- Gives a flush service lid something to seal and screw down on, under the opening in a robot's deck.
- Datum: the deck's underside and the opening's centre.
- Deck: 2.5 mm aluminium. Opening 299 × 153 mm with 10.5 mm corners. No fastener may pierce the deck round it.
- Lid: 298 × 152 mm, also 2.5 mm thick, its top level with the deck. M4 screws at (±140, ±36) and (0, ±67).
- Gasket: closed-cell foam, 4 mm free, which seals when squeezed to 3 mm.
- A fitter needs at least 240 × 105 mm clear to reach the plugs below.
- Leads run 11 mm below the deck.
- Mist and drips on the deck; the lid is opened often.
- Make 100 a year.

The lid must stop at a fixed height, or its gasket is squeezed by whatever torque the fitter uses. So the lid lands on metal: six M4 clinch standoffs, 6 mm long, end level with the deck's underside. Round them a rebate 3 mm deep holds the foam at exactly its sealing height. But the standoffs are threaded right through, and the foam only goes round them: drips that creep under a bare screw head can follow the thread down to the plugs. The lid's designer is therefore asked to put an M4 bonded seal washer, 1 mm thick, under the head of each of the six lid screws. With the washer and the 2.5 mm lid under its head, an M4 × 8 screw still reaches 4.5 mm into its standoff, so the frame stays the same.

The frame is a ring of 6 mm 5052, laser-cut, with the rebate and standoff holes cut on the router. It measures 319 × 173 mm outside, which leaves a 10 mm band round the opening for adhesive, so nothing pierces the deck. The bond also seals that joint. The clear opening is 264 × 118 mm, and the gasket gets a land 17.5 mm wide, enough to go round the screws. At 6 mm it stays above the leads. It is anodised, with the standoff holes masked.

The part in build123d (millimetres):

```python
"""Lid frame. It is bonded under the deck; the lid is screwed down on standoffs in its rebate, which set the gasket's squeeze.

Its underside lies on z = 0, so the deck's underside is at z = 6."""

from build123d import *

Z = Vector(0, 0, 1)
SIDES = (-1, 1)
LOW = (Align.CENTER, Align.CENTER, Align.MIN)


def grid(a, b):
    """The four corners of a pattern a by b."""
    return [(i * a / 2, j * b / 2) for i in SIDES for j in SIDES]


FOAM_SQUEEZED = 3
DECK_SCREW_X = 140
LID = (298, 152, 10)
LID_GAP = 0.5
LID_LEDGE = 17
LID_SCREWS = grid(2 * DECK_SCREW_X, 72) + [(0, s * (LID[1] / 2 - 9)) for s in SIDES]
LID_HOLE = (LID[0] + 2 * LID_GAP, LID[1] + 2 * LID_GAP, LID[2] + LID_GAP)
LID_FRAME_T, LID_FRAME_BAND, LID_STANDOFF_D = 6, 10, 7.1


def at(point, way=Z, across=None):
    """A place whose z axis points along way."""
    return Plane(point, x_dir=across, z_dir=way).location


def rods(points, way, d, length, mode=Mode.ADD):
    """Cylinders that start at the points and run along way."""
    with Locations(*[at(p, way) for p in points]):
        Cylinder(d / 2, length, align=LOW, mode=mode)


def holes(points, way, d, depth):
    rods(points, way, d, depth, Mode.SUBTRACT)


def on_z(spots, z=0):
    return [(x, y, z) for x, y in spots]


def rounded(plane, w, h, r, centre=(0, 0)):
    with BuildSketch(plane) as sketch:
        with Locations(centre):
            RectangleRounded(w, h, r)
    return sketch.sketch


def lid_ring(outside, t, hole):
    with BuildPart() as part:
        extrude(rounded(Plane.XY, *outside), t)
        extrude(rounded(Plane.XY, LID[0] - 2 * LID_LEDGE, LID[1] - 2 * LID_LEDGE, 6), t, mode=Mode.SUBTRACT)
        holes(on_z(LID_SCREWS), Z, hole, t)
    return part.part


def lid_frame_blank():
    return lid_ring((LID_HOLE[0] + 2 * LID_FRAME_BAND, LID_HOLE[1] + 2 * LID_FRAME_BAND, LID_HOLE[2] + LID_FRAME_BAND), LID_FRAME_T, LID_STANDOFF_D)


with BuildPart() as frame:
    add(lid_frame_blank())
    extrude(rounded(Plane.XY.offset(LID_FRAME_T), *LID_HOLE), -FOAM_SQUEEZED, mode=Mode.SUBTRACT)

result = frame.part
```
